A lever in a corkscrew turns on this pivot, which is put in from the front and must stay for good without pinching the lever. Going back from the front face of the fork that holds it, there is a 5 mm hole through a 2 mm zinc cheek, then the lever's hub, also with a 5 mm hole, and from 6.15 to 8.2 mm a rear cheek with a 3.2 mm hole; the ears round the holes are 9.6 mm across. The lever loads it crosswise with 232 N, or 350 N in misuse, its front end is in full view in a damp kitchen, and 400,000 are used each year.

If the rivet were squeezed over the whole fork, the cheeks would close on the lever. So the shank, 4.8 mm across, ends in a shoulder against the inside of the rear cheek, and only that cheek is clamped when the tail is set.

The tail is 3 mm across with a 2.1 mm hollow, so it rolls over with little force to a 4.8 mm collar. The shoulder bears on about 10 mm² of zinc meanwhile. The hollow stops short of the shoulder and leaves the shank solid. In misuse the tail carries half of 350 N where it leaves the shoulder, on a solid 7.1 mm²: about 25 MPa in shear.

The steps shrink toward the tail, which suits cold heading from soft C10C steel, the cheap way at this number. Nickel plate protects it; with the plate in the holes, it takes 0.08 mm of the 0.2 mm play. A domed head, 8 mm across and 2 mm high, covers the front hole and stays within the ear.

The part in FreeCAD (millimetres):

```python
"""Rivet."""

from math import asin, cos, radians, sin, tan
import FreeCAD as App
import Part
from FreeCAD import Vector

pivot_x = 16.4
pivot_d = 5
bore_d = 10.9
frame_t = 8.2
slot_w = 3.95
slot_draft = 0.5
tail_hole_d = 3.2
head_d = 8
head_h, head_rim = 2, 0.5
rivet_play = 0.2  # the plate takes 0.08 of it
shank_d, tail_d = pivot_d - rivet_play, tail_hole_d - rivet_play
hollow_d, clinch_d, clinch_h = 2.1, 4.8, 0.7
cheek_t = (frame_t - slot_w) / 2 - (pivot_x - shank_d / 2 - bore_d / 2) * tan(radians(slot_draft))


def rivet_outline(*tail):
    """Half section of the rivet: domed head, shank and shoulder, then the given tail up to the floor of its hollow."""
    step = cheek_t - frame_t
    rise = head_h - head_rim
    dome_r = ((head_d / 2) ** 2 + rise**2) / (2 * rise)
    half = asin(head_d / 2 / dome_r) / 2
    dome = Part.Arc(
        Vector(0, 0, head_h),
        Vector(dome_r * sin(half), 0, head_h - dome_r + dome_r * cos(half)),
        Vector(head_d / 2, 0, head_rim),
    ).toShape()
    points = [
        (head_d / 2, head_rim),
        (head_d / 2, 0),
        (shank_d / 2, 0),
        (shank_d / 2, step),
        (tail_d / 2, step),
        *tail,
        (hollow_d / 2, step - 0.8),
        (0, step - 0.4),
        (0, head_h),
    ]
    sides = Part.makePolygon([Vector(x, 0, z) for x, z in points])
    return Part.Face(Part.Wire([dome] + sides.Edges))


def rings_at(shape, z):
    """Circular edges of the shape at height z."""
    return [e for e in shape.Edges if e.isClosed() and abs(e.Vertexes[0].Z - z) < 1e-5]


back, crest = -frame_t, -frame_t - clinch_h
rivet = rivet_outline(
    (tail_d / 2, back), (clinch_d / 2, back), (clinch_d / 2, crest), (hollow_d / 2, crest)
).revolve(Vector(0, 0, 0), Vector(0, 0, 1), 360)
rivet = rivet.makeFillet(head_rim - 0.1, rings_at(rivet, head_rim))
rivet = rivet.makeFillet(0.5, rings_at(rivet, crest))

result = rivet
Part.show(result)
```
